This piece closes the underside of a four-port module cage, from the mouth to the connectors, which begin at y 68. Datum (mm): x from the middle, y from the mouth, z from the floor's underside.
- Module runs above z 0.25; the board is at z −0.45.
- Side walls: outer faces x ±46.54, 0.25 thick. Their lower edge is at z 0.25 to y 9.3, at z 0.5 from there to y 65.2, and at z 0 behind. Their lances, 1.4 wide, stand 0.37 proud with tips up at z 4.1, at y 12, 28.5, 45, 61.5. The walls come down from above.
- Wall and divider pins pass through, 2 wide, at y 14.3 and every 7.75 to 60.8.
- Dividers, 0.35 thick, at x 0 and ±23.23. Their lower edge is at z 0.25 to y 65.2, and at z 0 behind. Their feet, 1.4 wide, at y 2.7, 10.4, 25.9, 41.4, 56.9, drop in and slide 0.8 forward to hook under.
- Spring finger tips, 1.2 wide, eight a port at 2.9 pitch, dip in at y 7.6 to 8.5.

No tools for the side joint. 100,000 a year.

The sheet between module and divider feet can only be 0.25 mm thick. I stamp it from half-hard 304 in a progressive die, so that the side ears spring.

The plate stops at y 65, 3 mm short of the connectors. Its edges turn up outside the side walls as rims, each with four ears 6 mm high. A window in each ear drops over a lance, whose tip then carries the floor with less than 0.1 mm of play. The ears must spring about 0.35 mm over a short height, so a trial has to show that they keep their shape.

The walls' pins fall right in the bend, so slots run through it. Their inner edges lie 0.05 mm from the wall and keep it from giving way inward.

Divider slots are 0.45 mm wide, and longer than the pins and feet by the 0.8 mm slide plus 0.2 mm. Small slots near the mouth clear the finger tips.

The part in FreeCAD (millimetres):

```python
"""Floor."""

import math

import FreeCAD as App
import Part
from FreeCAD import Vector

PORTS = 4
PORT_W = 22.88
PITCH = 23.23
T = 0.25  # strip, bent to an inside radius of one thickness
DIVIDER_T = round(PITCH - PORT_W, 2)
W = (PORTS - 1) * PITCH + PORT_W + 2 * T
PORT_X = [(i - (PORTS - 1) / 2) * PITCH for i in range(PORTS)]
DIVIDER_X = [x + PITCH / 2 for x in PORT_X[:-1]]
LAP, PLAY, SLOT_PLAY = 0.02, 0.2, 0.05  # where sheet laps over sheet, along a slot, and across it
SLIT = 0.35
CATCH_W, CATCH_L = 2, 2.2  # windows that snap over the lances
PIN_PITCH, REAR_PIN_PITCH = 7.75, 3.7
PIN_Y = [14.3 + PIN_PITCH * i for i in range(8)] + [74.9 + REAR_PIN_PITCH * i for i in range(4)]
SHOULDER_W = 2
FLOOR_L = 65  # open behind this for the connectors
RIM_FROM, RIM_H = 9.5, 2.9
EAR_Y, EAR_W, EAR_H, EAR_CATCH_Z = [12 + 16.5 * i for i in range(4)], 4, 6, 4.2
SLOT_W = DIVIDER_T + 2 * SLOT_PLAY
FOOT_Y, FOOT_NECK, FOOT_TOE = [PIN_Y[0] + PIN_PITCH * (i - 0.5) for i in (-1, 0, 2, 4, 6)], 1.4, 0.8  # the first ties the mouth
BAR_END = 7.6
POCKET_W, POCKET_L = 1.5, 1.1  # slots from BAR_END back, in which the springs' finger tips slide
LONG_FINGERS = 8
LONG_PITCH = 2.9


def row(count, pitch):
    return [(i - (count - 1) / 2) * pitch for i in range(count)]


def block(length, width, height, x, y, z=0):
    """Box centred on x and y that stands on z."""
    return Part.makeBox(length, width, height, Vector(x - length / 2, y - width / 2, z))


def pockets():
    """Slots for the finger tips across the floor."""
    places = [(x + dx, BAR_END + POCKET_L / 2) for x in PORT_X for dx in row(LONG_FINGERS, LONG_PITCH)]
    return [block(POCKET_W, POCKET_L, T, x, y) for x, y in places]


rim = W / 2 + LAP + T / 2
pins = [y for y in PIN_Y if y < FLOOR_L]

# Plate, and a rim with four ears that snap over the lances of the side wall
plate = Part.makeBox(W / 2 - 2 * T, FLOOR_L, T)
mouth = Part.makeBox(W / 2, RIM_FROM - SLIT, T)

bend_x, bend_z = rim - 1.5 * T, 2 * T
diagonal = math.sqrt(0.5)
points = [
    Vector(x, RIM_FROM, z)
    for x, z in (
        (0, 0),
        (bend_x, 0),
        (bend_x + 2 * T * diagonal, bend_z - 2 * T * diagonal),
        (rim + T / 2, bend_z),
        (rim + T / 2, RIM_H),
        (rim - T / 2, RIM_H),
        (rim - T / 2, bend_z),
        (bend_x + T * diagonal, bend_z - T * diagonal),
        (bend_x, T),
        (0, T),
    )
]
profile = Part.Wire(
    [
        Part.LineSegment(points[0], points[1]).toShape(),
        Part.Arc(points[1], points[2], points[3]).toShape(),
        Part.LineSegment(points[3], points[4]).toShape(),
        Part.LineSegment(points[4], points[5]).toShape(),
        Part.LineSegment(points[5], points[6]).toShape(),
        Part.Arc(points[6], points[7], points[8]).toShape(),
        Part.LineSegment(points[8], points[9]).toShape(),
        Part.LineSegment(points[9], points[0]).toShape(),
    ]
)
bent = Part.Face(profile).extrude(Vector(0, FLOOR_L - RIM_FROM, 0))

ears = []
for y in EAR_Y:
    ear = block(T, EAR_W, EAR_H - 3 * T, rim, y, 3 * T)
    corners = [e for e in ear.Edges if abs(e.tangentAt(e.FirstParameter).x) > 0.9]
    ears.append(ear.makeFillet(2 * T, corners))
catches = [block(T, CATCH_W, CATCH_L, rim, y, EAR_CATCH_Z - CATCH_L) for y in EAR_Y]
# The wall's pins pass through the bend; the slots' edges keep the wall from giving way inward
wall_slots = [
    Part.makeBox(
        4 * T,
        SHOULDER_W + PLAY,
        3 * T,
        Vector(W / 2 - T - SLOT_PLAY, y - (SHOULDER_W + PLAY) / 2, 0),
    )
    for y in pins
]
half = plate.fuse([mouth, bent] + ears).removeSplitter().cut(catches + wall_slots)
floor = half.fuse(half.mirror(Vector(0, 0, 0), Vector(1, 0, 0))).removeSplitter()
floor = floor.cut(pockets())

# Slots for the dividers' pins and feet, longer by the way that a divider slides to hook in
for places, width in ((pins, SHOULDER_W), (FOOT_Y, FOOT_NECK)):
    floor = floor.cut(
        [
            block(SLOT_W, width + FOOT_TOE + PLAY, T, x, y + FOOT_TOE / 2)
            for x in DIVIDER_X
            for y in places
        ]
    )

result = floor.removeSplitter()
Part.show(result)
```
